Design the clockwise propeller (seen from above) for a beginner's quadcopter that also has anticlockwise ones; owners must tell them apart. Each should lift 0.46 N at 5,800 rpm for about 5.3 N mm, and 0.74 N at 7,500 rpm. It sits on a steel shaft of 1.96 mm that ends at z = 28 mm, with flats 1.5 mm apart from z = 22 and a 1.25 mm cross hole through them at z = 24.6 for a 1.2 mm screw. The bearing tower below ends at z = 18.1, the motor hood under the blades rises to z = 18.6 between 9 and 17.1 mm from the axis, and the top must stay under z = 40. When the aircraft is folded, two rotors lie at one height, 17.4 mm apart lengthwise and 21.5 mm sideways, with their blades lengthwise, within 175 mm. It will hit furniture and fingers. We need 100,000 a year.

Folding allows 175 - 17.4 = 157.6 mm of diameter; I take 135 mm, which keeps room in the bag. No blade reaches more than 10.6 mm to the side of its axis, so two side by side need at most 21.2 of the 21.5 mm. Polypropylene bends on impact where a stiffer plastic would snap, and moulding gives the twisted blades directly.

The two blades are about 16 mm wide at a third of the radius and narrow toward the tip. Their pitch falls from 26 degrees near the hub to 13 at the tip, because the tip moves faster. The sections have about 3.1% camber near the hub and 3.6% at the tip, a round nose and a 0.3 mm trailing edge. Lift and torque remain to be tested.

The hub's bore is 0.01 mm tight on the shaft. Lands inside it meet the flats and carry the torque, and its floor on the shaft's end sets the height, so the cross holes line up. The screw forms its thread in the far wall and draws both walls onto the flats. One pip under each blade marks this hand.

The model, in CadQuery:

```python
"""Propeller A."""

import math
import cadquery as cq

PIP_D = 1.6
PIP_PITCH = 3
BLADE_PIP_X = 12
BUSH_BORE = 2
SHAFT_D = BUSH_BORE - 0.04
SHAFT_TOP = 28
FLATS, FLATS_Z = 1.5, 22  # across and foot of the two flats that drive the propeller
HUB_D, HUB_FOOT, CAP_D, CAP_BAND = 6, 18.6, 7.4, (24.6, 27.2)
BLADE_Z, CAMBER, TRAILING_EDGE = 26, 0.04, 0.3
AEROFOIL = [(0, 0, 0), (0, 0, 0.7), (0.2, 1.1, 0.55), (0.65, 1.6, 0.34), (0.94, 0.5, 0.42), (1, 0, 0)]  # poles of each face, in shares of chord, camber and thickness
CROSS_Z, CROSS_SEAT, CROSS_HOLE, HUB_GRIP = 24.6, 2.6, 1.25, 0.01
BLADE = [  # radius, leading edge, trailing edge, pitch, thickness
    (2, 2, -2, 24, 1.8), (5, 2.5, -2.8, 26, 1.7), (10, 4, -6, 26, 1.5), (15, 5.3, -9.6, 24, 1.3), (20, 6, -10.6, 23, 1.2),
    (27, 6.3, -9.6, 21, 1.2), (35, 6.2, -8.2, 19, 1.1), (44, 5.7, -6.7, 17, 1.1), (53, 4.7, -5.2, 15, 1.1), (60, 3.8, -4, 14, 1),
    (64, 3, -3.2, 13, 1), (66.5, 2, -2.1, 13, 1), (67.5, 1, -1, 13, 0.9)]


def post(x, y, z0, z1, d, taper):
    """A round post of diameter d at z0, narrowing toward z1 by the taper."""
    height = abs(z1 - z0)
    return cq.Solid.makeCone(d / 2, d / 2 - height * math.tan(math.radians(taper)), height, cq.Vector(x, y, z0), cq.Vector(0, 0, z1 - z0))


def pip_places(x, clockwise):
    return [x + math.copysign(PIP_PITCH, x) * k for k in range(1 if clockwise else 2)]


def blade():
    """One blade along +X, for a rotor that turns anticlockwise: cambered sections with a round nose and a thin trailing edge."""
    sections = []
    for radius, lead, trail, pitch, thick in BLADE:
        slope, chord = math.tan(math.radians(pitch)), lead - trail
        poles = [(lead - along * chord, arch * CAMBER * chord, full * thick + along * TRAILING_EDGE / 2) for along, arch, full in AEROFOIL]
        top, bottom = [[(y, BLADE_Z + y * slope + rise + side * half) for y, rise, half in poles] for side in (1, -1)]
        section = (
            cq.Workplane("YZ", origin=(radius, 0, 0))
            .bezier(bottom[::-1])
            .bezier(top)
            .lineTo(*bottom[-1])
            .wire()
        )
        # the two curves run smoothly into one round the nose
        sections.append(cq.Face.makeFromWires(section.val()).clean().outerWire())
    return cq.Workplane(obj=cq.Solid.makeLoft(sections)).clean()


def cross_screw_hole():
    """The screw passes the near wall and the shaft, forms its thread in the far wall, and draws both walls onto the flats."""
    head = cq.Workplane("XZ", origin=(0, -CROSS_SEAT, CROSS_Z)).circle(2.6 / 2).extrude(HUB_D - CROSS_SEAT)
    near = cq.Workplane("XZ", origin=(0, 0, CROSS_Z)).circle(CROSS_HOLE / 2).extrude(CROSS_SEAT)
    far = cq.Workplane("XZ", origin=(0, 0, CROSS_Z)).circle(1 / 2).extrude(-(CAP_D / 2 + 0.3))
    return head.union(near).union(far)


def hub_bore():
    """A push fit on the shaft. Its flats turn the cross holes into line, and its floor on the shaft's end sets their height."""
    r = (SHAFT_D - HUB_GRIP) / 2
    land = (
        cq.Workplane("YZ")
        .polyline([(FLATS / 2, SHAFT_TOP), (FLATS / 2, FLATS_Z + 0.9), (SHAFT_D / 2 + 0.1, FLATS_Z + 0.1), (SHAFT_D / 2 + 0.1, SHAFT_TOP)])
        .close()
        .extrude(SHAFT_D, both=True)
    )
    return (
        cq.Workplane("XZ")
        .polyline([(0, HUB_FOOT), (r + 0.4, HUB_FOOT), (r, HUB_FOOT + 0.4), (r, SHAFT_TOP), (0, SHAFT_TOP)])
        .close()
        .revolve(360, (0, 0), (0, 1))
        .cut(land)
        .cut(land.mirror("XZ"))
    )


clockwise = True

one = blade().mirror("XZ") if clockwise else blade()
prop = (
    cq.Workplane("XZ")
    .moveTo(0, CAP_BAND[1] + CAP_D / 2)
    .lineTo(0, HUB_FOOT)
    .lineTo(HUB_D / 2 - 0.1, HUB_FOOT)
    .lineTo(HUB_D / 2, CAP_BAND[0] - 1.3)
    .lineTo(CAP_D / 2, CAP_BAND[0])
    .lineTo(CAP_D / 2, CAP_BAND[1])
    .threePointArc(
        (CAP_D / 2 * math.sqrt(0.5), CAP_BAND[1] + CAP_D / 2 * math.sqrt(0.5)),
        (0, CAP_BAND[1] + CAP_D / 2),
    )
    .close()
    .revolve(360, (0, 0), (0, 1))
    .union(one)
    .union(one.rotate((0, 0, 0), (0, 0, 1), 180))
)
for x in pip_places(BLADE_PIP_X, clockwise):
    for side in (1, -1):
        prop = prop.union(post(side * x, 0, BLADE_Z + 0.4, BLADE_Z - 1.1, PIP_D, 5))

result = prop.cut(hub_bore()).cut(cross_screw_hole())
```
